Two contacts in a car charging connector carry only signals, 20 mA at most, and need a 3 mm pin each, 40,000 a year. With z forward from the connector's flange, the pin must meet the car's sleeve at least 5 mm after the power contacts, whose bare metal ends at z 24.5; it passes a 3.15 mm hole in the insulator, behind which an O-ring of 1 mm cord has to be pushed from the insulator's back at z −4.2, through a lead-in 1.1 mm long, into a 4.6 mm bore. A retainer at z −5.7, with 3.3 mm holes in tubes that reach back to z −14.7, slides over the pin from behind after its core is joined: 0.75 mm² on one pin, AWG 26 on the other.

Timing sets the length: the tip ends at z 18.5, 6 mm behind the power contacts' bare metal. I turn the pin from C260 brass, which is ductile enough to crimp, and silver plate it for a low, steady contact resistance.

A 6 mm collar from z −4.2 to −5.7 is trapped between insulator and retainer and takes the push and pull of coupling. Ahead of it a step, 4.4 mm across and 1.1 mm long, fills the lead-in and pushes the O-ring on into its straight bore. The tip is rounded by 1 mm, so the ring slides over it unhurt.

Behind the collar the barrel stays at 3 mm to pass the retainer, and runs to z −19. It is drilled 1.5 mm, 8 mm deep, which suits the 0.75 mm² core. The AWG 26 core fills little of that hole; its stripped end has to be folded, and the crimp needs a pull test.

CAD program (FreeCAD, mm):

```python
"""Signal pin."""

import FreeCAD as App
import Part
from FreeCAD import Vector

SIGNAL_PIN = (3, 18.5, 1.5)
FLANGE_T = 4.2
COLLAR = 3
COLLAR_T = 1.5
BARREL_Z = -19
BARREL_DEEP = 8
RING_STEP = 1.4
LEAD_IN = 1.1
RETAINER_Z = -FLANGE_T - COLLAR_T


def pin(d, tip, seat, collar, collar_end, barrel, end, bore, deep, step):
    """A contact pin: rounded tip, shank, collar, and a barrel drilled for the wire."""
    shank = Part.makeCylinder(d / 2, tip - seat, Vector(0, 0, seat))
    top = [e for e in shank.Edges if e.CenterOfMass.z > tip - 0.01]
    shank = shank.makeFillet(d / 3, top)

    # pushes the O-ring on past the lead-in
    ring = Part.makeCylinder((d + RING_STEP) / 2, step, Vector(0, 0, seat))
    flange = Part.makeCylinder(collar / 2, seat - collar_end, Vector(0, 0, collar_end))

    socket = Part.makeCylinder(barrel / 2, collar_end - end, Vector(0, 0, end))
    bottom = [e for e in socket.Edges if e.CenterOfMass.z < end + 0.01]
    socket = socket.makeChamfer(0.3, bottom)

    hole = Part.makeCylinder(bore / 2, deep, Vector(0, 0, end))
    hole = hole.fuse(Part.makeCone(bore / 2, 0, 0.3 * bore, Vector(0, 0, end + deep)))

    body = shank.multiFuse([ring, flange, socket]).removeSplitter()
    return body.cut(hole)


def contact_sizes(d, tip, bore):
    return d, tip, -FLANGE_T, d + COLLAR, RETAINER_Z, d, BARREL_Z, bore, BARREL_DEEP, LEAD_IN


result = pin(*contact_sizes(*SIGNAL_PIN))
Part.show(result)
```
